One bracket in a drone's nose carries a parcel ledge, its servo and the sensors. Datum: floor, middle plane, and distance ahead of mid-length.

- Mount: end wall at 176, with M3 nuts at x = ±58, height 33.5, and x = ±41, height 57.5. Above height 66 it has a window, 58 mm to each side, which the servo's end may enter; the parcel behind it ends at 168.
- Ledge: 60 mm wide, on a 4 mm cross pin at 184, height 42; it swings down and out.
- Servo: standard size, 2 N m, axis across the craft at 192, height 80. Its 12 mm crank points down when shut, and needs a stop there.
- Link: runs against the crank's face at x = -12.6; a small switch must read it.
- Range sensor: 62 x 17 x 16 mm, looking down, centred at 220.
- Camera: 19 mm cube, looking forward, at 222, height 53.
- Servo's cover: slips on from the front, and is held by one 2.9 mm tapping screw at 232, x = 7, height 80.
- The nose cover screws on at 191, height 55, about 74 mm to each side.
- Load: 120 N on the ledge makes the link push up on the servo with 380 N, and the pin press down with 500 N.
- Spray; 100 a year.

The pin presses down with 500 N while the servo is pushed up with 380 N, so the bracket must tie those two together over a short path. I make it a box: two 5.5 mm cheeks carry the pin, and a 3.5 mm web and a 5 mm deck join them to a 6 mm wall that holds the servo.

So many seats in one piece, at 100 a year, call for printing, in ASA for the weather. It is built along the craft's length, so the up-and-down forces run along the layers and don't peel them apart.

The link pushes beside the servo's wall and would tip the case, so a saddle on the deck supports its tail. A block beside the crank is its stop. The servo's full 2 N m presses on it with 167 N, and the load on the ledge adds 44 N through the leaning link. If the stop ended at x = -3, and the block behind it at x = -6.35 like the part beside the switch, only a neck of 3.35 x 4.5 mm would join them, 5.2 mm to the side of the crank's push. It would bend to about 130 MPa, and printed ASA breaks at 30 to 45, or at about half that across the layers, as here. So at heights 65 to 69.5 the block behind reaches out to x = -9.5, and the stop runs on to the servo's wall at x = 4. The neck is then 13.5 x 4.5 mm and bends to about 11 MPa, even without the wall's help. The block passes the head of the switch's screw by 0.6 mm, and the stop lies 0.5 mm under the servo. The switch sits on a shelf with slots, so it can be set to the link.

The range sensor hangs in a bay open downward, and the camera screws to the servo's wall. Four raised seats give the mounting screws a 5.5 mm grip. Bosses with threaded inserts take the nose cover. The pin holes are drilled after printing.

The part in CadQuery (millimetres):

```python
"""Front holder. z is the height above the ground that the craft stands on, x is measured from the middle plane, and distances ahead are negative y."""

import math
import cadquery as cq

PLATE = 3  # thickness of the end wall
CLEAR = {2: 2.4, 3: 3.4, 4: 4.5, 5: 5.3, 6: 6.6}
INSERT_D, INSERT_L = 4, 6  # M3 heat-set insert
PILOT = {2.2: 1.8, 2.9: 2.3}  # thread-forming screws in plastic
DECK_GAP = 30
CATCH_BUSH = (4, 5.5, 4)
BAY_Y = 173
FACE_Y = BAY_Y + PLATE  # the end wall's outer face
BAY_WINDOW = (58, 66, 152)  # in the end wall: half width, from, to
PLUG_HOLE = 9
WALL = 1.45
HULL_X = 88
FLARE = 25
HULL_Y, FLARE_RUN, FLARE_Z = 148, 76, (296, 335)  # where the ends begin to round, and how the flare fades
HULL_ROWS = range(20, 357, 8)
NOSE_Y = 302
NOSE_RAKE = 59
HOOD_DRAFT = 3
HOOD_LEAN = math.tan(math.radians(HOOD_DRAFT))
CHIN_SCREW = (191, 55)
BOSS_D = 9
BOSS_L = 12
CATCH_W = 60
CATCH_PIVOT = (184, 42)
CATCH_Z = 20
LEVER_L, LEVER_DIP, CRANK_L, CRANK_W = 16, 40, 12, 8
SERVO_AXIS, SERVO_X = (192, 80), 4
LEVER_PIN = (CATCH_PIVOT[0] + LEVER_L * math.cos(math.radians(LEVER_DIP)), CATCH_PIVOT[1] - LEVER_L * math.sin(math.radians(LEVER_DIP)))
CRANK_PIN = (SERVO_AXIS[0], SERVO_AXIS[1] - CRANK_L)  # shut, the crank stands 5 degrees past its dead centre, and the load presses it on its stop
LINK_W = 8
LINK_T = 3
LINK_PLAY = 0.15
LINK_PIN_HEAD = (7, 3.6)
CHEEK_X, HOLDER_X, HOLDER_Y, HOLDER_WALL = 36, 68, (206, 208.5, 232), 6
CHEEK_TOP, HOLDER_WEB, HOLDER_DECK, SERVO_SADDLE = 68, 3.5, 5, 8
HOLDER_BACK = 4
HOLDER_SCREWS = [(s * x, z) for s in (-1, 1) for x, z in ((58, 33.5), (41, 57.5))]
HOLDER_SEAT_D, HOLDER_GRIP = 8, 5.5  # raised seats keep those screws' tips out of the parcel's way
SENSOR, SENSOR_SCREW_X, SENSOR_ROOF = (62, 17, 16), 24, (38, 41)
SENSOR_Y = (HOLDER_Y[1] + HOLDER_Y[2]) / 2
CAMERA_Y = 222
CAMERA_Z = 53
SERVO_COVER_Y = 185
SERVO_COVER_Z = (65, 97)
SERVO_COVER_WALL = 1.8
SERVO_L = 40.4
SERVO_W = 20
SERVO_NEAR = 10.1
SERVO_MID = SERVO_NEAR - SERVO_L / 2
HORN_TOP = 16.6
SERVO_HOLES = [(SERVO_MID + x, y) for x in (-24.75, 24.75) for y in (-5, 5)]
LINK_X = SERVO_X - HORN_TOP  # the face of crank and lever that the link runs on
SWITCH = (19.8, 10.2, 6.4)
SWITCH_PITCH = 9.5
SWITCH_PRESSED = 8.1
SWITCH_PLUNGER = -2.5
SWITCH_SET = 1.4
SHELF_Z = (51, 56)
SHELF_DEPTH = 8
SWITCH_X = LINK_X - LINK_PLAY - LINK_T / 2 + SWITCH_PLUNGER
LINK_LEAN = (LEVER_PIN[0] - CRANK_PIN[0]) / (CRANK_PIN[1] - LEVER_PIN[1])
SWITCH_Y = CRANK_PIN[0] + LINK_LEAN * (CRANK_PIN[1] - SHELF_Z[1] - SWITCH[2] / 2 - 1) - LINK_W / 2 - SWITCH_PRESSED - 0.05


def block(x, y, z):
    """A box between the given limits."""
    return cq.Workplane("XY", origin=(sum(x) / 2, sum(y) / 2, sum(z) / 2)).box(abs(x[1] - x[0]), abs(y[1] - y[0]), abs(z[1] - z[0]))


def ease(value, start, end):
    f = min(max((value - start) / (end - start), 0), 1)
    return f * f * (3 - 2 * f)


def hull_section(z):
    """The inside of the nose at height z: half an oval, tucked in toward the bottom and flared toward the top."""
    half = HULL_X - WALL - 3.5 * (1 - ease(z, 115, 175)) - 20 * (1 - ease(z, -20, 85))
    tip = NOSE_Y - NOSE_RAKE * max((280 - z) / 260, 0) ** 1.6
    full, draft = 2.3 - 0.2 * ease(z, 150, 290), HOOD_LEAN / 2
    points, rise = [], ease(z, *FLARE_Z)
    for k in range(33):
        c, s = math.cos(k * math.pi / 32), abs(math.sin(k * math.pi / 32))
        r = (abs(c) ** full + s ** full) ** (-1 / full)
        run = (tip - HULL_Y) * r * s
        flare = FLARE * rise * (1 - ease(run, 0, FLARE_RUN * (0.4 + 0.6 * rise)))
        points.append(cq.Vector((half - draft * run) * r * c + math.copysign(flare, c), -(HULL_Y + run), z))
    return cq.Wire.assembleEdges([cq.Edge.makeSpline(points, parameters=list(range(33))), cq.Edge.makeLine(points[-1], points[0])])


def hull_room():
    """The room inside the nose, which is also the shape of its forming tool."""
    return cq.Solid.makeLoft([hull_section(z) for z in HULL_ROWS])


def hull_seats(y, z):
    """Where a screw meets the inside of the nose, on both sides, each with its outward direction."""
    room = hull_room()
    inside = cq.Edge.makeLine(cq.Vector(0, -y, z), cq.Vector(2 * HULL_X, -y, z)).intersect(room)
    point = max((v.Center() for v in inside.Vertices()), key=lambda p: p.x)
    way = max(room.Faces(), key=lambda f: f.Area()).normalAt(point)
    way = way * math.copysign(1, way.x)
    return [(cq.Vector(s * point.x, point.y, point.z), cq.Vector(s * way.x, way.y, way.z)) for s in (1, -1)]


CAMERA_SCREWS = [(-CAMERA_Y, CAMERA_Z + s * 5) for s in (-1, 1)]
COVER_SCREW = (SERVO_X + HOLDER_WALL / 2, -HOLDER_Y[2], SERVO_AXIS[1])

slot, wall = CATCH_W / 2 + 0.5, (SERVO_X, SERVO_X + HOLDER_WALL)
seats = hull_seats(*CHIN_SCREW)

# floor
holder = (
    cq.Workplane("XY", origin=(0, 0, CATCH_Z))
    .polyline([(-HOLDER_X, -FACE_Y), (-CHEEK_X, -HOLDER_Y[0]), (CHEEK_X, -HOLDER_Y[0]), (HOLDER_X, -FACE_Y)])
    .close()
    .extrude(5)
)
holder = holder.union(block((-CHEEK_X, CHEEK_X), (-FACE_Y, -HOLDER_Y[1] - HOLDER_WEB), (CATCH_Z, CHEEK_TOP)))  # cheeks and web
holder = holder.union(block((-CHEEK_X, CHEEK_X), (-HOLDER_Y[1], -HOLDER_Y[2]), (CATCH_Z, SENSOR_ROOF[1])))  # sensor bay
for s in (-1, 1):
    holder = holder.union(block((s * slot, s * (HOLDER_X - 2)), (-FACE_Y, -FACE_Y - HOLDER_BACK), (CATCH_Z + 5, BAY_WINDOW[1] - 3)))  # back
    holder = holder.union(block((s * (HOLDER_X - 8), s * (HOLDER_X - 2)), (-FACE_Y, -CHIN_SCREW[0] - 4), (CHIN_SCREW[1] - 6, BAY_WINDOW[1] - 3)))  # reaches the shell's boss
holder = holder.cut(block((-slot, slot), (-FACE_Y + 1, -HOLDER_Y[1]), (0, CHEEK_TOP)))
holder = holder.union(block((wall[0], slot), (-FACE_Y, -HOLDER_Y[1]), (CHEEK_TOP - HOLDER_DECK, CHEEK_TOP)))  # deck
holder = holder.union(block((slot - SERVO_SADDLE, slot), (-SERVO_COVER_Y, -HOLDER_Y[1] - HOLDER_WEB), (CHEEK_TOP, SERVO_AXIS[1] - SERVO_W / 2)))  # the link's push presses the servo's tail on this saddle

# lets the crank's pin in
holder = holder.cut(
    cq.Workplane("YZ", origin=(-CHEEK_X, -CRANK_PIN[0], CRANK_PIN[1])).circle(LINK_PIN_HEAD[0] / 2 + 0.75).extrude(CHEEK_X - slot)
)

holder = holder.union(block((-slot - 2, slot + 2), (-FACE_Y, -FACE_Y - SHELF_DEPTH), SHELF_Z))  # shelf for the switch
holder = holder.union(block((SWITCH_X + SWITCH[0] / 2 + 0.5, slot + 2), (-FACE_Y, -FACE_Y - SHELF_DEPTH), (SHELF_Z[1], CRANK_PIN[1] + 1.5)))
holder = holder.union(block((SWITCH_X + SWITCH_PITCH / 2 + 2.5, wall[0]), (-FACE_Y, -FACE_Y - SHELF_DEPTH), (CRANK_PIN[1] - 3, CRANK_PIN[1] + 1.5)))  # backs the stop, and clears the head of the switch's screw
holder = holder.union(block((LINK_X + 1, wall[0]), (1 - FACE_Y - SHELF_DEPTH, CRANK_W / 2 - CRANK_PIN[0]), (CRANK_PIN[1] - 3, CRANK_PIN[1] + 1.5)))  # the crank's stop, which runs on to the servo's wall
holder = holder.union(block(wall, (-FACE_Y + 3.5, -HOLDER_Y[2]), (BAY_WINDOW[1] + 0.5, SERVO_COVER_Z[1] - SERVO_COVER_WALL)))  # servo wall
holder = holder.union(block(wall, (-FACE_Y - 4, -HOLDER_Y[2]), (SERVO_COVER_Z[0] - 2, BAY_WINDOW[1] + 1)))
holder = holder.union(block(wall, (-HOLDER_Y[1], -HOLDER_Y[2]), (SENSOR_ROOF[1], BAY_WINDOW[1])))

servo_place = cq.Workplane("YZ", origin=(SERVO_X, -SERVO_AXIS[0], SERVO_AXIS[1]))
holder = holder.cut(servo_place.center(SERVO_MID, 0).rect(SERVO_L + 0.6, SERVO_W + 0.6).extrude(HOLDER_WALL))
holder = holder.cut(servo_place.center(SERVO_NEAR, 0).rect(7, 5).extrude(HOLDER_WALL))  # lets the servo's lead through
holder = holder.cut(servo_place.pushPoints(SERVO_HOLES).circle(PILOT[2.9] / 2).extrude(HOLDER_WALL))

holder = holder.cut(
    cq.Workplane("XY", origin=(0, 0, SHELF_Z[0]))
    .pushPoints([(SWITCH_X + s * SWITCH_PITCH / 2, -SWITCH_Y) for s in (-1, 1)])
    .slot2D(SWITCH_SET + CLEAR[2], CLEAR[2], 90)
    .extrude(SHELF_Z[1] - SHELF_Z[0])
)
holder = holder.cut(cq.Workplane("XZ", origin=COVER_SCREW).circle(PILOT[2.9] / 2).extrude(-10))

sensor_place = cq.Workplane("XY", origin=(0, -SENSOR_Y, SENSOR_ROOF[0]))
holder = holder.cut(sensor_place.rect(SENSOR[0] + 2, SENSOR[1] + 1.5).extrude(-DECK_GAP))
holder = holder.cut(sensor_place.pushPoints([(-SENSOR_SCREW_X, 0), (SENSOR_SCREW_X, 0)]).circle(CLEAR[3] / 2).extrude(4, both=True))
holder = holder.cut(sensor_place.center(SENSOR_SCREW_X - 8.5, 0).circle(PLUG_HOLE / 2).extrude(SENSOR_ROOF[1] - SENSOR_ROOF[0], both=True))

holder = holder.cut(
    cq.Workplane("YZ", origin=(0, -CATCH_PIVOT[0], CATCH_PIVOT[1])).circle(CATCH_BUSH[0] / 2).extrude(CHEEK_X, both=True)
)

screw_place = cq.Workplane("XZ", origin=(0, -FACE_Y, 0))
holder = holder.union(screw_place.pushPoints(HOLDER_SCREWS).circle(HOLDER_SEAT_D / 2).extrude(HOLDER_GRIP))
holder = holder.cut(screw_place.pushPoints(HOLDER_SCREWS).circle(CLEAR[3] / 2).extrude(HOLDER_GRIP))

holder = holder.cut(
    cq.Workplane("YZ", origin=(wall[1], 0, 0)).pushPoints(CAMERA_SCREWS).circle(CLEAR[2] / 2).extrude(-HOLDER_WALL)
)

# bosses with inserts behind the shell's screws
for point, way in seats:
    holder = holder.union(cq.Workplane(obj=cq.Solid.makeCylinder(BOSS_D / 2, BOSS_L, point - way * 0.1, way * -1)))
for point, way in seats:
    holder = holder.cut(cq.Workplane(obj=cq.Solid.makeCylinder(INSERT_D / 2, INSERT_L + 2.5, point - way * 0.1, way * -1)))

result = holder
```
